- Carries one motor and propeller of a quadcopter, and is the part most likely to break in a crash. Pilots buy it as a spare, so it must be cheap.
- Datum: inner bolt at x = 0, x outward along the arm.
- Frame: two flat plates clamp the root with M3 bolts at x = 0 and 24, and end at x = 33.5. An M3 screw stands at x = -9.7, 13.6 mm to one side. Between the plates, a key 7 mm thick fits round the root's end with 0.15 mm of play; it is cut for an end at x = -9 with 4 mm bevels.
- Motor: axis at x = 181, four M3 on a 19 mm circle at 45° to the arm. The screws are 12 mm long and need 5 mm of thread in the motor. A hex key must reach a screw on the motor axis from below.
- The motor's bell is 37.2 mm across and needs protection from knocks at the outer end.
- Load: 35 N upward at the motor.
- A 2.4 GHz antenna may lie against the underside, so the arm mustn't shield it.
- Outdoors. Yearly need: 4,000.

Price and radio decide the material. Phenolic laminate is cheap, doesn't conduct, and is routed flat.

The 12 mm screws with 5 mm of thread leave 7 mm for the arm. At 17 mm wide, the section at the outer bolt hole has 13.7 × 7² / 6 = 112 mm³. The stress is 35 × 157 / 112 = 49 MPa, about half the laminate's bending strength. Stiffness is the weak side: at 8 GPa the tip rises about 12 mm at full thrust. I accept that for the price, and it must be tested in flight.

The root ends 9 mm behind the inner bolt with bevelled corners, to fit the key, and is clear of the neighbouring screw. At the motor the arm widens to 24.5 mm, which leaves over 3 mm of material outside the screw holes. An 8 mm hole lets the hex key through.

The tip runs 23 mm past the motor axis, 4.4 mm beyond the bell, and takes a knock on the arm's end before the bell does. It has a small tapered window.

CAD program (CadQuery, mm):

```python
"""Arm."""

import cadquery as cq

M3_CLEAR = 3.3
ARM_T = 7
ARM_L = 181
ARM_W = 17
ARM_BOLTS = 24
ARM_ROOT, ARM_BEVEL = 9, 4  # root behind the inner bolt
MOTOR_PAD_W, BUMPER = 24.5, 23
MOTOR_PCD, MOTOR_OPENING = 19, 8  # motor pattern: four M3 on a 19 circle
MOTOR_PITCH = MOTOR_PCD / 2 ** 0.5


def rounded(corners):
    """A plate on a polygon of (x, y, corner radius)."""
    plate = cq.Workplane("XY").polyline([c[:2] for c in corners]).close().extrude(ARM_T)
    for x, y, radius in corners:
        if radius:
            corner = cq.selectors.NearestToPointSelector((x, y, ARM_T / 2))
            plate = plate.edges("|Z").edges(corner).fillet(radius)
    return plate


def both_sides(half):
    return half + [(x, -y, r) for x, y, r in half[::-1] if y]


half, pad = ARM_W / 2, MOTOR_PAD_W / 2
outline = [
    (-ARM_ROOT, half - ARM_BEVEL, 2),
    (ARM_BEVEL - ARM_ROOT, half, 2),
    (ARM_L - 21, half, 20),
    (ARM_L - 9, pad, 12),
    (ARM_L + 6, pad, 12),
    (ARM_L + BUMPER, 5, 4),
]
window = [(ARM_L + 12, 5, 1.6), (ARM_L + 19, 2.4, 1.6)]

result = (
    rounded(both_sides(outline))
    .cut(rounded(both_sides(window)))
    .copyWorkplane(cq.Workplane("XY", origin=(0, 0, ARM_T)))
    .pushPoints([(0, 0), (ARM_BOLTS, 0)])
    .hole(M3_CLEAR)
    .copyWorkplane(cq.Workplane("XY", origin=(ARM_L, 0, ARM_T)))
    .rarray(MOTOR_PITCH, MOTOR_PITCH, 2, 2)
    .hole(M3_CLEAR)
    .pushPoints([(0, 0)])
    .hole(MOTOR_OPENING)
)
```
